Behind a service hatch in a robot's column stands its chassis circuit board, upright, with plugs and fuses facing the technician. This part holds the board on the robot's central post.

Requirements, measured from the board's centre:
- The board is 170 x 110 mm. It sits on six press-in M3 spacers at 0 and 80 mm to each side, 50 mm up and down. The spacers need 4.2 mm holes in sheet.
- The post is a 40 mm square steel tube, centred behind the board, with a flat rear face.
- A cable hole in that face starts 65 mm above the centre and must stay open.
- Plugs are pushed home by hand, with up to 40 N over a corner spacer.
- Dry indoor air; 100 pieces a year.

Plugging-in bends the plate about the post, since the outer spacers stand 80 mm from its centre. A flat 3 mm plate of S235 is enough. It is laser-cut and welded to the post's rear face, so no screws lie hidden behind the board. The spacers are pressed in from the back before welding, since the post then covers the two middle holes.

The outline is 174 x 114 mm, 2 mm beyond the board all round, and ends 8 mm below the cable hole. Two windows of 46 x 80 mm take out 0.17 kg. They leave a 51 mm middle strip, which gives the weld 5.5 mm on each side of the tube, and 17 mm bands above and below that carry the spacers.

If one band took the whole 40 N at a corner, its stress at the window's edge would be 40 × 54.5/(17 × 3²/6) = 85 MPa, well under the steel's 235.

CAD program (FreeCAD, mm):

```python
"""Board plate, lying flat. The origin is straight behind the board's centre, on the post's rear face; +Y is up and +Z points to the board."""

import FreeCAD as App
import Part
from FreeCAD import Vector

SIDES = (-1, 1)


def about(size, middle=0):
    return middle - size / 2, middle + size / 2


SHEET_T = 3
CHASSIS_BOARD = (170, 110)
BOARD_HOLES = [(x, y) for x in (-80, 0, 80) for y in about(100)]
STANDOFF_D = 4.2  # hole of an M3 standoff


def rounded_plate(width, height, radius, x=0):
    box = Part.makeBox(width, height, SHEET_T, Vector(x - width / 2, -height / 2, 0))
    upright = [e for e in box.Edges if abs(e.BoundBox.ZLength - SHEET_T) < 0.01]
    return box.makeFillet(radius, upright)


def make_board_plate():
    plate = rounded_plate(*(size + 4 for size in CHASSIS_BOARD), 5)
    windows = [rounded_plate(46, CHASSIS_BOARD[1] - 30, 8, side * (CHASSIS_BOARD[0] / 2 + 12) / 2) for side in SIDES]
    holes = [Part.makeCylinder(STANDOFF_D / 2, SHEET_T, Vector(x, y, 0)) for x, y in BOARD_HOLES]
    return plate.cut(windows + holes)


result = make_board_plate()
Part.show(result)
```
